A toothed belt lies in a grooved steel anchor, and its teeth must not climb out when a carriage pulls on it. This part holds them down.

- Datum: the middle of the anchor's top, x along the belt.
- The anchor's top is 56 x 56, with M5 threads at x = ±18, y = ±21.
- The belt is 25 mm wide, and its flat back stands 1.2 mm above the anchor's top.
- Belt pull: 1.1 kN peak in either direction, carried by the grooves.
- Allow for 1 kN of clamping force from each screw.
- It comes off when the belt is changed.
- Quantity: two a product, 400 a year.

A flat plate across the belt is enough, because the grooves take the pull. The belt's back stands proud, so the plate bears on the belt alone and all the clamping force reaches the teeth.

The screws lie 8.5 mm outside the belt's edges, which bends the plate. With even pressure over the belt, two screws a side give 2 kN x (21 - 6.25) mm = 29.5 N m at the middle. At 5 mm thick and 56 mm long the section modulus is 233 mm³, and the stress 127 MPa, about half the yield of S235.

The outline is 56 x 58 with R2 corners, and the four holes are 5.5 mm for M5. Everything lies in one plane, so the laser cuts the whole piece.

CAD program (FreeCAD, mm):

```python
"""Anchor cover. z = 0 is its underside, which lies on the belt's back, 1.2 mm above the anchor's top."""

import FreeCAD as App
import Part
from FreeCAD import Vector

Z = Vector(0, 0, 1)
CLEARANCE = {3: 3.4, 4: 4.5, 5: 5.5, 6: 6.6, 8: 9, 10: 11, 16: 17.5}
ANCHOR_L = 56
ANCHOR_COVER_T = 5


def both(half):
    return (-half, half)


ANCHOR_COVER_HOLES = [Vector(x, y, 0) for x in both(18) for y in both(21)]


def drill(shape, points, way, d, depth):
    """Holes that run along way."""
    return shape.cut([Part.makeCylinder(d / 2, depth, p, way) for p in points])


plate = Part.makeBox(ANCHOR_L, ANCHOR_L + 2, ANCHOR_COVER_T, Vector(-ANCHOR_L / 2, -ANCHOR_L / 2 - 1, 0))
corners = [e for e in plate.Edges if e.BoundBox.ZLength > ANCHOR_COVER_T / 2]
cover = plate.makeFillet(2, corners)
cover = drill(cover, ANCHOR_COVER_HOLES, Z, CLEARANCE[5], ANCHOR_COVER_T)

result = cover
Part.show(result)
```
